A corkscrew needs its cork-gripping screw and the shaft that turns it: 20,000 a year, for 400 N of pull and 1.5 N m, in wine and damp. Depths are below the face of a thrust washer, on which a sleeve stands. The sleeve, bored 3.2 H7, is pressed on the shaft's top and must come to rest with its foot at that face; a 2 mm pin crosses it 15 mm above and mustn't meet the shaft. Below, the shaft turns and slides in a 3.9 mm guide down to 35.9 mm, which opens into an 11 mm pocket down to 93.9 mm. A stop ring of 3.5 mm bore must sit on the shaft with its foot at 84.3 mm, backed from below. The cork's top lies between 95.5 and 99.7 mm, and the point should enter it by about 40 mm.

One wire does the whole job, so there is no joint between coil and shaft. I choose 3.4 mm stainless 420, which leaves 0.5 mm of play in the guide. At 1.5 N m it bends at 389 MPa, so it needs hardening. The coil is too tight to bend hard, so it is coiled soft first.

The right-hand coil is 9.8 mm across, 0.6 mm clear of the pocket all round. It has 4.25 turns at 11 mm pitch and an open core 3 mm wide, so it threads through the cork rather than boring out its middle. The point lies on the coil's own path and tapers to 0.6 mm over half a turn, 139.3 mm below the washer's face.

At the top a knee brings the wire back to the axis and backs the stop ring. The last 13.5 mm is ground to 3.23 mm for the press fit, with a 15 degree lead-in. It ends 0.5 mm short of the pin, and the small shoulder at its foot sets the sleeve's height.

The part in FreeCAD (millimetres):

```python
"""Worm: origin on the axis, level with the point, z up; the washer's face lies at SLEEVE_Z, 139.3.

The washer lies on the ball of a lower handle, whose spindle is threaded into a barrel with its mouth on the bottle.
Their sizes serve here only to find that height. The upper handle, on the sleeve, has its arms along x.
"""

import math

import FreeCAD as App
import Part
from FreeCAD import Vector

PITCH = 6
THREAD_START = 2  # where the spindle's groove crosses +x, under its shoulder
BARREL_L = 84
LOWER_UNDERSIDE = 8  # flats, from the ball's centre
LOWER_TOP = 12.6  # seat of the thrust washer
WIRE_D = 3.4
COIL_R = 3.2
COIL_PITCH = 11
COIL_TURNS = 4.25
POINT_DS, POINT_STEP = (0.6, 1.6, 2.4, 3, WIRE_D), 45  # the wire's diameter from the point on, at steps of so many degrees
KNEE_LEG, KNEE_RISE = 3.4, 6  # the wire's way from the coil to the axis
SHANK_D, SHANK_L = 3.23, 13.5  # the shaft's end, ground to u6, tight in the sleeve; it ends under the cross pin
SHANK_LEAD_IN, SHANK_LEAD_ANGLE = 0.8, 15
WASHER_H = 0.8
WORM_OUT = 29  # the point under the mouth
LOWER_TURN = 6
POINT_TURN = 115  # from the upper handle's arm to the point
LIFT = PITCH * (1 / 2 - LOWER_TURN / 360) + THREAD_START  # the spindle's groove lies on the barrel's crest
LOWER_Z = WORM_OUT + BARREL_L + LIFT + LOWER_UNDERSIDE
WASHER_Z = LOWER_Z + LOWER_TOP
SLEEVE_Z = WASHER_Z + WASHER_H


def slope(degrees):
    return math.tan(math.radians(degrees))


def coil_plane(turn):
    """The plane across the coil after so many turns, its x towards the axis."""
    a = math.radians(POINT_TURN + 360 * turn)
    c, s = math.cos(a), math.sin(a)
    x_dir = Vector(-c, -s, 0)
    normal = Vector(-2 * math.pi * COIL_R * s, 2 * math.pi * COIL_R * c, COIL_PITCH).normalize()
    return App.Placement(
        Vector(COIL_R * c, COIL_R * s, COIL_PITCH * turn),
        App.Rotation(x_dir, normal.cross(x_dir), normal, "ZXY"),
    )


def coil_path(start, end):
    """The coil from one turn to another."""
    helix = Part.makeHelix(COIL_PITCH, COIL_PITCH * (end - start), COIL_R)
    helix.Placement = App.Placement(
        Vector(0, 0, COIL_PITCH * start),
        App.Rotation(Vector(0, 0, 1), POINT_TURN + 360 * start),
    )
    return Part.Wire(helix.Edges)


def shaft_path():
    """The wire from the coil's end to the shank's shoulder, its corners rounded."""
    coil_end = coil_plane(COIL_TURNS)
    knee = coil_end.Base + coil_end.Rotation.multVec(Vector(0, 0, 1)) * KNEE_LEG
    corners = [coil_end.Base, knee, Vector(0, 0, knee.z + KNEE_RISE), Vector(0, 0, SLEEVE_Z)]
    edges, start = [], corners[0]
    for before, corner, after in zip(corners, corners[1:], corners[2:]):
        way_in, way_out = (corner - before).normalize(), (after - corner).normalize()
        half = way_in.getAngle(way_out) / 2
        setback = COIL_R * math.tan(half)
        arc_start, arc_end = corner - way_in * setback, corner + way_out * setback
        arc_middle = corner + (way_out - way_in).normalize() * (COIL_R / math.cos(half) - COIL_R)
        edges.append(Part.LineSegment(start, arc_start).toShape())
        edges.append(Part.Arc(arc_start, arc_middle, arc_end).toShape())
        start = arc_end
    edges.append(Part.LineSegment(start, corners[-1]).toShape())
    return Part.Wire(edges)


def shank_profile():
    """Radius and height along the shank, from its shoulder to the end of its lead-in."""
    r, top = SHANK_D / 2, SLEEVE_Z + SHANK_L
    return [(r, SLEEVE_Z), (r, top - SHANK_LEAD_IN), (r - SHANK_LEAD_IN * slope(SHANK_LEAD_ANGLE), top)]


def wire_end(body):
    """The outline of the wire's upper end, ready to sweep."""
    flats = [face for face in body.Faces if isinstance(face.Surface, Part.Plane)]
    return max(flats, key=lambda face: face.CenterOfMass.z).OuterWire


point = [k * POINT_STEP / 360 for k in range(len(POINT_DS))]
turns = [point[-1], *range(1, math.ceil(COIL_TURNS)), COIL_TURNS]

# the point is a round taper on the coil's own path
sections = []
for at, d in zip(point, POINT_DS):
    section = Part.Wire(Part.makeCircle(d / 2))
    section.Placement = coil_plane(at)
    sections.append(section)
worm = Part.makeLoft(sections, True, False, False, 8)
for start, end in zip(turns, turns[1:]):
    worm = worm.fuse(coil_path(start, end).makePipeShell([wire_end(worm)], True, True))
worm = worm.fuse(shaft_path().makePipeShell([wire_end(worm)], True, False))

outline = [(0, SLEEVE_Z), *shank_profile(), (0, SLEEVE_Z + SHANK_L), (0, SLEEVE_Z)]
shank = Part.Face(Part.makePolygon([Vector(r, 0, z) for r, z in outline])).revolve(
    Vector(0, 0, 0), Vector(0, 0, 1), 360
)

result = worm.fuse(shank)
Part.show(result)
```
